This reduction gear of a miniature servo has to turn directly above the motor pinion, round the hood that encloses it. Heights are from the gear deck.

- Hood: 4.7 mm across up to 2.8, then 3.4 mm up to 4.6; a fixed 1.4 mm pin rises from it to the roof boss at 8.7
- All mating gears lie on one axis, 7.0 mm away, with 20° teeth
- Driven by 12 teeth, module 0.2, shift +0.4, at 1.2 to 3.1; ratio 4.83:1. The wheel below that pinion, 12.24 mm across, ends at 1.2.
- Drives 44 teeth, module 0.25, shift -0.4, at 6.4 to 8.6; ratio 3.67:1
- Between them turns a pinion 7.12 mm across, at 3.2 to 6.4
- 16 mN m in at stall, about 590 rpm, greased
- 30,000 pieces a year

A flat gear can't reach its wheel's level, because the hood stands in the way up to 4.6 mm. So this one is a hat: a 58-tooth wheel as the brim, a crown over the hood, and a 12-tooth pinion on top.

The crown is squeezed from both sides. Inside it must clear the 4.7 mm hood, and outside a pinion whose tips come within 3.44 mm of the axis. I make it 5.1 mm inside and 6.5 mm outside: a 0.7 mm wall with about 0.2 mm free on either side.

The pinion passes on 16 x 4.83 x 0.9 = 70 mN m, or 47 N at its teeth. That calls for hardened steel, 42CrMo4 at 48 HRC. Metal injection moulding forms the cavity and both sets of teeth in one shot; the bore is then reamed to 1.41 mm.

Only the part above the cavity runs on the pin. The 1.2 mm crown top and the pinion together give 3.5 mm of bearing length.

The part in CadQuery (millimetres):

```python
"""Second gear. Its z = 0 is the underside of the wheel, 1.6 mm above the gear deck.

WHEEL_2_Z and WHEEL_3_Z are heights above the servo's base, which lies 16.6 mm below the deck."""

import math
import cadquery as cq


class Teeth:
    def __init__(self, module, count, shift, backlash=0, angle=20):
        self.module, self.count, self.shift = module, count, shift
        self.backlash, self.angle = backlash, angle


LEAD_IN = 0.3
PIN_SLIP = 0.01
DRAFT, BOSS_DRAFT = 0.5, 1
EDGE_R = 0.3
SHIFT, DEDENDUM, ROOT_R = 0.4, 1.3, 0.4  # in modules
FAST_BACKLASH, SLOW_BACKLASH = 0.04, 0.025  # in the first two meshes and in the last two
WHEEL_2 = Teeth(0.2, 58, -SHIFT, FAST_BACKLASH / 2)
PINION_2 = Teeth(0.25, 12, SHIFT, SLOW_BACKLASH / 2)
PIN_D = 1.4
PIN_BORE = PIN_D + PIN_SLIP  # in the roof and the gears, whose bores are too small to grind and are reamed before a vacuum hardening
WHEEL_2_Z, WHEEL_2_T = 18.2, 1.2
HAT_D, HAT_INSIDE, HAT_H, HAT_T = 6.5, 5.1, 4.4, 1.2  # gear 2 covers the hood of the motor pinion
WHEEL_3_Z = 23
WHEEL_3_T = 2.2
TRAIN_TOP = WHEEL_3_Z + WHEEL_3_T
GEAR_2_L = TRAIN_TOP - WHEEL_2_Z


def tan(degrees):
    return math.tan(math.radians(degrees))


def polar(radius, angle):
    return radius * math.cos(angle), radius * math.sin(angle)


def tip_d(teeth):
    return teeth.module * (teeth.count + 2 + 2 * teeth.shift)


def root_d(teeth):
    return teeth.module * (teeth.count - 2 * DEDENDUM + 2 * teeth.shift)


def half_tooth(teeth, radius):
    """Half the angle that an involute tooth covers at this radius."""
    pressure, pitch_r = math.radians(teeth.angle), teeth.module * teeth.count / 2
    thickness = teeth.module * (math.pi / 2 + 2 * teeth.shift * math.tan(pressure)) - teeth.backlash
    roll = math.acos(min(1, pitch_r * math.cos(pressure) / radius))
    return thickness / (2 * pitch_r) + math.tan(pressure) - pressure - math.tan(roll) + roll


def gear_outline(teeth):
    """An involute gear with round roots, and a tooth on +X."""
    root, tip, step = root_d(teeth) / 2, tip_d(teeth) / 2, 2 * math.pi / teeth.count
    foot = max(root + ROOT_R * teeth.module, teeth.module * teeth.count / 2 * math.cos(math.radians(teeth.angle)))
    flank = [(r, half_tooth(teeth, r)) for r in (foot, (foot + tip) / 2, tip)]
    outline = cq.Workplane("XY").moveTo(*polar(foot, -flank[0][1]))
    for middle in (k * step for k in range(teeth.count)):
        rising = [polar(r, middle - half) for r, half in flank]
        falling = [polar(r, middle + half) for r, half in reversed(flank)]
        outline = (
            outline.threePointArc(rising[1], rising[2])
            .threePointArc(polar(tip, middle), falling[0])
            .threePointArc(falling[1], falling[2])
            .threePointArc(polar(root, middle + step / 2), polar(foot, middle + step - flank[0][1]))
        )
    return outline.close()


def post(diameter, root, tip, draft=BOSS_DRAFT):
    """A drafted round boss or core pin, of this diameter at its root."""
    height = tip - root
    cone = cq.Solid.makeCone(diameter / 2, diameter / 2 - height * tan(draft), height, cq.Vector(0, 0, root))
    return cq.Workplane(obj=cone)


def lead_in(diameter, z, size=LEAD_IN):
    """The chamfer at the mouth of a hole that runs up from z."""
    return post(diameter + 2 * size, z, z + size, 45)


def tip_relief(diameter, z, size=LEAD_IN):
    """What a chamfer takes off the top end, at z, of a shaft or pinion."""
    return (
        cq.Workplane("XZ")
        .polyline([(diameter / 2 - size, z), ((diameter + size) / 2, z - 1.5 * size), ((diameter + size) / 2, z)])
        .close()
        .revolve(360, (0, 0, 0), (0, 1, 0))
    )


def compound_gear(wheel, width, pinion, length):
    """Wheel and pinion in one piece, standing on the wheel. The pinion's teeth are chamfered where the next wheel slides into them."""
    return (
        gear_outline(wheel)
        .extrude(width)
        .union(gear_outline(pinion).extrude(length))
        .cut(tip_relief(tip_d(pinion), length, pinion.module))
    )


hat = post(HAT_D, WHEEL_2_T, HAT_H, DRAFT).faces(">Z").edges().fillet(EDGE_R)

result = (
    compound_gear(WHEEL_2, WHEEL_2_T, PINION_2, GEAR_2_L)
    .union(hat)
    .cut(post(HAT_INSIDE, 0, HAT_H - HAT_T, DRAFT))
    .cut(lead_in(PIN_BORE, HAT_H - HAT_T))
    .faces(">Z")
    .workplane(origin=(0, 0, 0))
    .hole(PIN_BORE)
)
```
